The radiator fan and its belt pulley run at 1,040 rpm on a fixed spindle, which stands out from a steel plate on the engine's gear case. Sizes are from the plate's front face.

- **Plate:** 15.88 mm thick, bore 60 mm. Its back lies on the gear case and slides 30 mm up or 36 mm down, under four M16 bolts on a 150 mm circle with 45 mm washers.
- **Bearings:** two 6314 (70 × 150 × 35), tight in the pulley, at 84.1 to 119.1 and 239.1 to 274.1 mm. They need 0.5 mm of end float under a retaining washer, which one M16 bolt holds on the free end.
- **Loads:** the belt pulls down with about 3.5 kN at 134 mm. Fan and pulley, about 80 kg, act near 265 mm. The fan's thrust points to the engine.

It may run for days. 100 a year.

The spindle is turned from S355 bar, which is strong and welds well to the plate.

A 59.8 mm spigot centres it in the plate's bore. It ends 3.9 mm below the plate's back, so a weld there needn't stand proud. If the spigot took all the bending, it would see (3,500 × 134 + 785 × 265) / 21,000 = 32 MPa.

An 82.55 mm shoulder, 84.1 mm from the plate, takes the fan's thrust through the rear bearing. The seats are ground to 69.98 mm. On the inner rings the load never turns, so they may slide, and the bearings can't jam each other as the pulley warms. Between the seats the spindle is 1 mm thinner, so only the seats need grinding.

The tip stands 0.5 mm past the front bearing, which sets the end float.

Next to the plate, the spindle is turned down to a 64 mm neck, 20 mm long. At the full 82.55 mm it would meet the 45 mm washers after about 17.6 mm of slide, 12.4 mm short of the full way up and 18.4 mm short of the full way down. The set mustn't run without them: the bolts' 24 mm heads would bear on only 3 mm either side of the plate's 17.5 mm slots, dig in and lose their grip. Washers and heads stand 16 mm off the plate, within the neck's length, and the neck is still thicker than the spigot. The washers come nearest at 36 mm down, 33.2 mm from the spindle's axis. That clears the neck by 1.2 mm, which leaves no room for a weld round it: it must be at the plate's back.

The part in FreeCAD (millimetres):

```python
"""Fan spindle. Its axis is x, with the free end toward -x; the plate's front face lies at x = -1795.88."""

import FreeCAD as App
import Part
from FreeCAD import Vector

SLAB = 15.88
PITCH = {4: 0.7, 5: 0.8, 6: 1, 8: 1.25, 10: 1.5, 12: 1.75, 16: 2, 20: 2.5, 22: 1.5, 25: 1.5}
X = Vector(1, 0, 0)
NOSE_X = -1780  # front face of the gear case
SPINDLE_SPIGOT = (60, 12)
SPINDLE_THREAD = 30
FAN_BEARING = (70, 150, 35)
FAN_BEARING_X = (-2070, -1915)
SPINDLE_SHOULDER = 82.55
SPINDLE_NECK = (64, 20)  # lets the washers of the plate's bolts pass as it slides
SPINDLE_FIT = 0.02
FAN_END_FLOAT = 0.5


def tapped_blind(shape, point, way, diameter, depth):
    """Threads of that depth, with room for the tap's lead beneath them."""
    thread = Part.makeCylinder(diameter / 2, depth, point, way)
    drill = Part.makeCylinder(tap_drill(diameter) / 2, depth + 3 * PITCH[diameter], point, way)
    return shape.cut(thread).cut(drill)


def tap_drill(diameter):
    return round(diameter - PITCH[diameter] + 0.001, 1)


def turned(profile):
    """A profile of (x, radius) revolved about the x axis."""
    points = [Vector(x, radius, 0) for x, radius in profile]
    face = Part.Face(Part.makePolygon(points + points[:1]))
    return face.revolve(Vector(0, 0, 0), X, 360)


r, tip, shoulder = (FAN_BEARING[0] - SPINDLE_FIT) / 2, FAN_BEARING_X[0] - FAN_END_FLOAT, FAN_BEARING_X[1] + FAN_BEARING[2]
plate, spigot, relief = NOSE_X - SLAB, SPINDLE_SPIGOT[0] / 2 - 0.1, (FAN_BEARING_X[0] + FAN_BEARING[2] + 10, FAN_BEARING_X[1] - 10)
end, neck = plate + SPINDLE_SPIGOT[1], plate - SPINDLE_NECK[1]
spindle = turned([(end, 0), (end, spigot - 2), (end - 2, spigot), (plate, spigot), (plate, SPINDLE_NECK[0] / 2), (neck, SPINDLE_NECK[0] / 2), (neck, SPINDLE_SHOULDER / 2), (shoulder, SPINDLE_SHOULDER / 2), (shoulder, r),
                  (relief[1], r), (relief[1] - 2, r - 0.5), (relief[0] + 2, r - 0.5), (relief[0], r), (tip + 2, r), (tip, r - 1), (tip, 0)])
spindle = tapped_blind(spindle, Vector(tip, 0, 0), X, 16, SPINDLE_THREAD)

result = spindle
Part.show(result)
```
